- The hub joins the four spokes of a cryopump's louver at the centre, and closes the hole inside the innermost ring to anything coming straight from the inlet.
- Datum: the louver's axis and the plane of the spokes' upper edges. The inlet is below.
- Spokes: bars 2 mm thick and 8 mm tall, at 90° to each other. Their inner ends stop 2 mm from the axis. They are put in from above.
- Innermost ring: its opening is 19 mm across, with the edge 18.2 to 19.1 mm below the datum. From there it widens upward at 60° to the horizontal. It is fitted from below, after the spokes, and mustn't touch the hub.
- Make 400 a year.
- It works in high vacuum at about 80 K, warmed to 70 °C at times, and takes up to 0.13 W of room heat (418 W/m² × 3.1 cm²).

Two demands pull against each other here: the hub has to cover a 19 mm opening, yet stand inside the ring that has it. I make it 20 mm in diameter, so it overlaps the opening by 0.5 mm all round, and round its lower end to 6 mm radius. The nose then clears the ring by about 0.9 mm. A square-ended 20 mm hub would run into the ring's edge.

It is 20 mm long, which takes the nose 0.9 mm below the ring's edge.

Two crossed slots, 2.1 mm wide and 8 mm deep, take the spokes flush with the top. The 0.05 mm on each side is for solder, and each bar is held over 8 mm of its length. Below the slots 12 mm of solid copper ties the four quarters together.

It is turned from OFHC copper bar, slotted, and nickel plated with the soldered louver. Copper passes its heat on to the spokes.

CAD program (OpenSCAD, mm):

```openscad
// Louver hub.

$fn = 96;

SLIP = 0.1;
SPOKE_T = 2;
SPOKE_BAR = 8;
HUB_D = 20;
HUB_H = 20;
HUB_NOSE = 6;

// Half section of the hub, with its lower rim rounded
module hub_profile() {
    polygon(concat(
        [[0, 0], [0, -HUB_H]],
        [for (a = [-90 : 360 / $fn : 0])
            [HUB_D / 2 - HUB_NOSE + HUB_NOSE * cos(a),
             -HUB_H + HUB_NOSE + HUB_NOSE * sin(a)]],
        [[HUB_D / 2, 0]]
    ));
}

module hub() {
    difference() {
        rotate_extrude() hub_profile();

        // Crossed slots for the spokes
        for (a = [0, 90])
            rotate([0, 0, a])
                cube([2 * HUB_D, SPOKE_T + SLIP, 2 * SPOKE_BAR], center = true);
    }
}

hub();
```
